Please draw the upper deck of a quadcopter frame. It carries a 3 kg battery, up to 90 mm wide and 180 mm long, at 3 g: 90 N down, or the same up through two 20 mm straps.

From the frame's centre, with the nose toward −y, it rests on 5 mm posts with M3 screws, whose button heads stand 1.65 mm above the deck, at (±24, −170.5), (±24, ±66), (±18, 165.5) and (±56.5, ±62). Camera supports have 12 × 2 mm tabs at (±10.6, −157), standing 2 mm above the posts. A tail moulding rises from y = 170.5.

Sockets mount from above: XT60 at (±14.5, 147), opening 16.4 × 8.4 mm, screws 20.6 mm apart; USB-C at (0, −125), opening 9.6 × 4.2 mm, screws 16 mm apart. A video transmitter uses a 20 mm M2 pattern at y = 112. Accessories need M3 threads at (±18.5, −129). A pack up to 60 mm wide sends its lead down near the middle. Quantity: 400 a year.

The battery's load sets the thickness. Between the post rows the span is about 130 mm, and the openings leave 93 mm of width at the middle. In 2 mm carbon-epoxy, 90 N spread over that span gives 90 × 130/8/(93 × 2²/6) = 24 MPa and less than 1 mm of sag. The 2 mm plate also ends flush with the camera tabs.

The four screw heads at (±24, ±66) lie under the pack and stand 1.65 mm proud, so on a bare deck they would dent the battery's cells. The pack therefore lies on a 3 mm rubber pad, 90 × 150 mm, glued to the deck, which keeps the cells 1.35 mm clear of the heads. The pad has 8 mm holes over these heads, through which the screws can still be turned, and is left open at the slots and windows. It weighs about 40 g.

The deck is 124 mm wide at the straps and 77 mm beyond them. Strap slots stand 56.5 mm to each side, outside a 90 mm pack. They are 29 mm long, in three positions 41 mm apart, so the straps can move with the pack. Two windows beside the middle pass the battery lead. Edges that touch a strap or the lead are chamfered 0.4 mm on both faces.

Routing from sheet makes all the socket openings in one set-up, with inside corners of at least 1.1 mm radius. The accessory threads are press nuts in 4.2 mm seats.

The part in CadQuery (millimetres):

```python
"""Top plate."""

import math
import cadquery as cq

TOP_T = 2
PRESS_NUT = {3: (4.6, 1.8, 7, 1.2), 4: (5.8, 3, 8, 2)}  # over the knurl, shank length, flange, flange height
M2_HOLE = 2.2
M25_HOLE = 2.7
M3_HOLE = 3.2
KNURL_BITE = 0.4
M3_SEAT = round(PRESS_NUT[3][0] - KNURL_BITE, 1)
CORNER_R = 1.1  # least inside corner of a routed opening
BODY_HALF_W = 62
NOSE_POST, REAR_POST, TAIL_POST = (24, -170.5), (24, 66), (18, 165.5)
FRONT_POST = (REAR_POST[0], -REAR_POST[1])
CORNER_POST = (56.5, 62)
EAR_R = 4
NOSE_HALF_W, NOSE_STEP_Y = 27, -143
TAIL_HALF_W, TAIL_STEP_Y, TAIL_CORNER_Y, TAIL_EAR_X = 29, 136.5, 163, 15
RAIL_X, RAIL_FRONT_Y, RAIL_REAR_Y = 38.5, -132, 127.5
RAIL_SLOT_X, RAIL_SLOT_START, RAIL_SLOT_SLANT = (30, 34.5), 70, 3.5
RAIL_SLOT_ENDS = (-134, 129)
OUTLINE_R = 3
SLOT_EDGE = 0.4  # chamfer on both faces, where a strap or the battery's lead passes
FLOOR_NOSE_Y = -173
DECK_HALF_L, DECK_SHOULDER_Y, DECK_SHOULDER_R = 68, 77, 24
NOSE_ARC_Y, NOSE_ARC_R = -166.5, 38
TAIL_NOTCH_Y, TAIL_NOTCH_HALF_W, TAIL_NOTCH_R = 161, 11, 8
STRAP_SLOT_X, STRAP_SLOT_W, SPINE_SLOT_W, SLOT_L, SLOT_PITCH = 56.5, 4, 5, 29, 41
LEAD_WINDOW = [(26.5, 19), (34.5, 25), (37, 21.5), (37, 14.5), (35.7, 12.5)]  # half of one
KITE = [(3, 65.5), (8.5, 65.5), (18, 76), (6, 76)]
XT60_AT, XT60_SIZE, XT60_BEVEL, XT60_SCREWS = (14.5, 147), (16.4, 8.4), 2.5, 20.6  # XT60E panel plug
VTX_Y, VTX_PATTERN = 112, 20
USB_Y, USB_SIZE, USB_SCREWS = -125, (9.6, 4.2), 16  # USB-C panel socket
CABLE_SLOT_Y, CABLE_SLOT = -137, (11, 3)
DECK_NUT_Y, DECK_NUT_PITCH = -129, 37
CAMERA_Y, CAMERA_GAP, CAMERA_T = -157, 19.2, 2  # the play of the tabs lets the plates close on a 19 mm micro camera
CAMERA_X = (CAMERA_GAP + CAMERA_T) / 2
TAB_SLOT = (14, 2.5)
STRAP_W = 20


def both_sides(*points):
    return [(side * x, y) for x, y in points for side in (1, -1)]


FREE_POSTS = both_sides(NOSE_POST, FRONT_POST, REAR_POST, TAIL_POST)
CORNER_POSTS = both_sides(CORNER_POST, (CORNER_POST[0], -CORNER_POST[1]))
POSTS = FREE_POSTS + CORNER_POSTS
DECK_NUTS = both_sides((DECK_NUT_PITCH / 2, DECK_NUT_Y))


def rounded(corners):
    """A closed outline through corners (x, y, radius)."""
    outline = cq.Workplane("XY")
    for i, (x, y, radius) in enumerate(corners):
        corner = cq.Vector(x, y)
        back = (cq.Vector(*corners[i - 1][:2]) - corner).normalized()
        ahead = (cq.Vector(*corners[(i + 1) % len(corners)][:2]) - corner).normalized()
        half_angle = back.getAngle(ahead) / 2
        reach = radius / math.tan(half_angle)
        start, end = corner + back * reach, corner + ahead * reach
        outline = outline.lineTo(start.x, start.y) if i else outline.moveTo(start.x, start.y)
        if radius:
            middle = corner + (back + ahead).normalized() * (radius / math.sin(half_angle) - radius)
            outline = outline.threePointArc((middle.x, middle.y), (end.x, end.y))
    return outline.close()


def across(half):
    """Corners of the +x half, and their images in x."""
    return half + [(-x, y, r) for x, y, r in reversed(half) if x]


def along(half):
    """Corners of the +y half, and their images in y."""
    return half + [(x, -y, r) for x, y, r in reversed(half) if y]


def cut_pair(plate, corners):
    """Cuts an opening on each side of the centre line."""
    opening = rounded(corners).extrude(TOP_T)
    return plate.cut(opening).cut(opening.mirror("YZ"))


def drill(plate, places, diameter):
    return plate.pushPoints(places).circle(diameter / 2).cutBlind(TOP_T)


def square(pitch, y=0):
    return both_sides((pitch / 2, y + pitch / 2), (pitch / 2, y - pitch / 2))


def deck_nose():
    return [(NOSE_HALF_W, NOSE_POST[1], 0), (NOSE_HALF_W, NOSE_STEP_Y, OUTLINE_R), (RAIL_X, RAIL_FRONT_Y, OUTLINE_R)]


def deck_tail():
    ear = (TAIL_POST[0] + EAR_R, TAIL_POST[1] + EAR_R)
    return [(RAIL_X, RAIL_REAR_Y, OUTLINE_R), (TAIL_HALF_W, TAIL_STEP_Y, OUTLINE_R),
            (TAIL_HALF_W, TAIL_CORNER_Y, OUTLINE_R), (*ear, OUTLINE_R), (TAIL_EAR_X, ear[1], OUTLINE_R)]


def add_nose_ears(plate):
    ears = cq.Workplane("XY").pushPoints(both_sides(NOSE_POST)).circle(EAR_R).extrude(TOP_T)
    return (
        plate.union(ears)
        .edges("|Z")
        .filter(lambda e: abs(e.Center().x) < NOSE_HALF_W + 0.01 and e.Center().y < NOSE_ARC_Y)
        .fillet(OUTLINE_R)
    )


def cut_deck_slots(plate):
    """Strap rails and the camera plates' tab slots."""
    inner, outer = RAIL_SLOT_X
    for end in RAIL_SLOT_ENDS:
        start, slant = math.copysign(RAIL_SLOT_START, end), math.copysign(RAIL_SLOT_SLANT, end)
        plate = cut_pair(plate, [(x, y, CORNER_R) for x, y in ((inner, start), (outer, start + slant), (outer, end - slant), (inner, end))])
    return plate.pushPoints(both_sides((CAMERA_X, CAMERA_Y))).slot2D(*TAB_SLOT, 90).cutBlind(TOP_T)


def strap_openings(face):
    """The openings in a deck's face that are long enough for a strap or the battery's lead."""
    return [wire for wire in face.innerWires() if wire.BoundingBox().ylen > STRAP_W + 2]


def ease_strap_openings(deck):
    edges = [edge for face in deck.faces("|Z").vals() for wire in strap_openings(face) for edge in wire.Edges()]
    return deck.newObject(edges).chamfer(SLOT_EDGE)


def shoulder(end):
    return [(RAIL_X, end * DECK_SHOULDER_Y, DECK_SHOULDER_R), (BODY_HALF_W, end * DECK_HALF_L, OUTLINE_R)]


plate = rounded(across([(NOSE_POST[0], FLOOR_NOSE_Y, 0), *deck_nose(), *shoulder(-1), *shoulder(1)[::-1], *deck_tail(),
                        (TAIL_NOTCH_HALF_W, TAIL_NOTCH_Y, TAIL_NOTCH_R)])).extrude(TOP_T)
plate = plate.moveTo(0, NOSE_ARC_Y - NOSE_ARC_R).circle(NOSE_ARC_R).cutBlind(TOP_T)
plate = add_nose_ears(plate)
plate = cut_deck_slots(plate)
for x, width in ((-STRAP_SLOT_X, STRAP_SLOT_W), (0, SPINE_SLOT_W), (STRAP_SLOT_X, STRAP_SLOT_W)):
    plate = plate.pushPoints([(x, row * SLOT_PITCH) for row in (-1, 0, 1)]).slot2D(SLOT_L, width, 90).cutBlind(TOP_T)
plate = cut_pair(plate, along([(x, y, CORNER_R) for x, y in LEAD_WINDOW]))
for end in (1, -1):
    plate = cut_pair(plate, [(x, end * y, CORNER_R) for x, y in KITE])

(x, y), (length, width) = XT60_AT, XT60_SIZE
plug = along([(-length / 2, width / 2, CORNER_R), (length / 2 - XT60_BEVEL, width / 2, CORNER_R), (length / 2, width / 2 - XT60_BEVEL, CORNER_R)])
plate = cut_pair(plate, [(x + u, y + v, r) for u, v, r in plug])
plate = drill(plate, both_sides((x - XT60_SCREWS / 2, y), (x + XT60_SCREWS / 2, y)), M25_HOLE)
for y, size in ((USB_Y, USB_SIZE), (CABLE_SLOT_Y, CABLE_SLOT)):
    plate = plate.moveTo(0, y).slot2D(*size).cutBlind(TOP_T)
plate = drill(plate, square(VTX_PATTERN, VTX_Y) + both_sides((USB_SCREWS / 2, USB_Y)), M2_HOLE)
plate = drill(plate, DECK_NUTS, M3_SEAT)
plate = drill(plate, POSTS, M3_HOLE)  # a 3 mm rubber pad, open over the heads at FRONT_POST and REAR_POST, keeps the pack off them

result = ease_strap_openings(plate)
```
